An indoor toy drone of up to 60 g lands on four feet, on wood, tile or glass, and sometimes falls 1.5 m onto one of them.

Requirements, with heights from the floor:
- The foot goes onto a plain round peg, 3.4 mm across, that points down from z 5.6 mm to z 2 mm. The last 0.6 mm of the peg tapers to 2.8 mm.
- Above the peg is a flat shoulder 4.8 mm across, at z 5.6 mm.
- It must not mark the floor or slide on it.
- It is pushed on by hand and must stay on in flight and in a crash.
- Yearly quantity: 400,000.

Grip, cushioning and holding on to a smooth peg all call for a soft material, so the foot is a thermoplastic elastomer, injection moulded. No glue or catch is needed. The hole is 3.0 mm across, so the 3.4 mm peg stretches it by 0.4 / 3.0 = 13 %, and the rubber grips along the peg's 3.6 mm.

The hole copies the peg's tapered tip and ends 2 mm above the floor. That leaves 2 mm of rubber to take the blow of a landing. Whether it saves the craft in a 1.5 m fall has to be tested.

Outside, the foot widens from 4.7 mm to 5.4 mm at the mouth, where the wall is 1.2 mm thick. The lower edge is rounded by 1.8 mm, so that it does not catch when the craft lands moving sideways.

CAD program (CadQuery, mm):

```python
"""Foot."""

import cadquery as cq

POD_TIP = 5.6
STUB_D, STUB_END, FOOT_GRIP = 3.4, 2, 0.4  # the foot's plain peg, and by how much it stretches the foot
FOOT_D, FOOT_TIP_D = 5.4, 4.7


def turned(profile):
    """A profile of (radius, height) turned about z."""
    return cq.Workplane("XZ").polyline(profile).close().revolve(360, (0, 0), (0, 1))


def peg_side(d):
    """The side of the foot's peg, or of its hole, from the tip up."""
    return [(d / 2 - 0.3, STUB_END), (d / 2 - 0.03, STUB_END + 0.6), (d / 2, POD_TIP)]


foot = (
    turned([(0, 0), (FOOT_TIP_D / 2, 0), (FOOT_D / 2, POD_TIP), (0, POD_TIP)])
    .faces("<Z")
    .edges()
    .fillet(1.8)
    .cut(turned([(0, STUB_END), *peg_side(STUB_D - FOOT_GRIP), (0, POD_TIP)]))
)

result = foot
```
